A welding table's top needs support across its middle, where the heaviest work lands. Heights are measured down from the top's underside, and widths from the table's centre line.

1. It is welded between two side rails whose upright inner faces are at ±267 mm and reach 30 mm down. Their flanges are 3 mm thick, extend 27 mm inward and have a 5 mm root radius.
2. M6 screws hold the top at ±152.4 mm, with 1 mm of scatter.
3. 16 mm tool holes, in lines 25.4 mm to either side of the screws, stay clear.
4. Load: 1,560 N spread over the middle 200 mm, and 1.5 times that without yielding.
5. In the folded table a tube frame 339 mm wide lies below, its near face 54.3 mm down. It must not be touched then, yet should rest on this piece if it sags while the table lies on its top.
6. Dry indoors; 2,000 a year.

The folded tube frame asks for a web almost 54.3 mm deep, which also suits the load. An equal rolled angle that deep would have a flange too wide for the 34.8 mm strip between the tool holes. So this is 3 mm sheet, laser cut and bent once, with a 30 mm flange and a 54 mm web.

The deep part is 350 mm long, enough for the 339 mm frame. Beyond it the web tapers to 27 mm at the side rails, where bending falls off.

Even if it carries the whole load alone, 780 N x 217 mm = 169 N·m over 2,100 mm³ gives about 80 MPa. At 1.5 times that is 120 MPa, so S235 is enough.

The ends are coped 27 mm long and 9 mm deep to clear the side rails' flanges and roots. Copes, taper and the two 9 mm screw holes are all cut in the flat blank.

The part in build123d (millimetres):

```python
"""Brace, drawn upside down: the flange's upper face lies on z = 0, and z points down from the top's underside.

x runs across the table from its centre line, with the heel at y = 0; the web tapers from its deep middle to the side rails.
"""

from build123d import *

GRID = 50.8
ANGLE = 30
ANGLE_T, GAUGE = 3, 16  # the gauge runs from the heel to the screws
ROOT_R = 5  # EN 10056 root of the rolled side rails, which the copes clear
RAIL_HOLE = 9  # the welded frame floats on its screws, under flange nuts
SIDE_Y = 5 * GRID
BRACE_SCREWS = (-3 * GRID, 3 * GRID)
CROSS_L = 2 * (SIDE_Y + GAUGE - ANGLE_T)  # the brace reaches the side rails' uprights
COPE_L, COPE_DEPTH = ANGLE - ANGLE_T, ANGLE_T + ROOT_R + 1
BRACE_T, BRACE_R, BRACE_END_H = 3, 3, 27  # bent from sheet
REST_H, REST_L = 54, 350  # the deep middle of the web: the folded tube frame stays 0.3 clear, and rests on it only if it sags


def coped(member):
    """Both ends are cut back round the side rails' flanges and roots"""
    with BuildPart() as cross:
        add(member)
        with BuildSketch():
            with Locations([(side * (CROSS_L - COPE_L) / 2, 0) for side in (-1, 1)]):
                Rectangle(COPE_L, 2 * ANGLE)
        extrude(amount=COPE_DEPTH, mode=Mode.SUBTRACT)
    return cross.part


with BuildPart() as brace:
    with BuildSketch(Plane.YZ) as section:
        Rectangle(ANGLE, BRACE_T, align=Align.MIN)
        Rectangle(BRACE_T, REST_H, align=Align.MIN)
        fillet(section.vertices().sort_by_distance((BRACE_T, BRACE_T))[0], BRACE_R)
        fillet(section.vertices().sort_by_distance((0, 0))[0], BRACE_R + BRACE_T)
    extrude(amount=CROSS_L / 2, both=True)
    with BuildSketch(Plane.XZ):
        Polygon((REST_L / 2, REST_H), (CROSS_L / 2, BRACE_END_H), (CROSS_L / 2, REST_H), align=None)
        mirror(about=Plane.YZ)
    extrude(amount=-BRACE_T, mode=Mode.SUBTRACT)
    with Locations([(x, GAUGE) for x in BRACE_SCREWS]):
        Hole(RAIL_HOLE / 2)

result = coped(brace.part)
```
